This part ends a camera mast and gives the camera's mounting plate a flat seat. The mast belongs to a tracked carrier that works in rain; we build 40 a year.

Zero is the mast's axis at its top end. The mast is a mild steel tube, 40 mm outside, welded to your part. Four upright gussets, 4 mm thick, stand under it along the two main axes and reach 42 mm from the axis. The camera's plate lies on top. It is 88 mm square with four 5.5 mm holes on a 74 mm square, parallel to the gussets, and is fastened with M5 screws, 10 mm washers and nuts below. The camera's lead leaves through the tube's side, 36 mm down, so nothing needs to pass through the top.

The camera weighs little. The real load is a person who grabs one corner and pulls with 200 N.

A flat plate does the whole job. I cut it by laser from 4 mm S235, which welds to the tube and gussets.

It has the camera plate's 88 mm square outline, so the two edges line up. The four 5.5 mm holes sit on the 74 mm square, 7 mm from the edges. That leaves 2 mm beyond a 10 mm washer. The corners have a 7 mm radius, centred on the holes.

With 200 N at a screw, the lever from the hole to the tube's wall is 52 - 20 = 32 mm. Across the corner, where the plate meets the tube, the section is 84 mm wide: 6,400 N mm over 224 mm³ is 29 MPa, before the gussets help.

There is no hole in the middle, so the plate also closes the tube against rain. Its edges are tumbled, and it is powder coated with the mast.

The part in build123d (millimetres):

```python
"""Mast head."""

from build123d import *

SIDES = (1, -1)  # left, right
CLEAR = {3: 3.4, 4: 4.5, 5: 5.5, 6: 6.6, 8: 9, 10: 11}  # clearance holes, ISO 273
MAST_PLATE = 88
MAST_PLATE_T = 4
HEAD_PITCH = 74
HEAD_R = 7
HEAD_HOLES = [(i * HEAD_PITCH / 2, j * HEAD_PITCH / 2) for i in SIDES for j in SIDES]


def square_plate(size, thick, corner, *patterns):
    with BuildPart() as plate:
        with BuildSketch():
            RectangleRounded(size, size, corner)
        extrude(amount=thick)
        for places, d in patterns:
            with Locations(*places):
                Hole(d / 2)
    return plate.part


result = square_plate(MAST_PLATE, MAST_PLATE_T, HEAD_R, (HEAD_HOLES, CLEAR[5]))
```
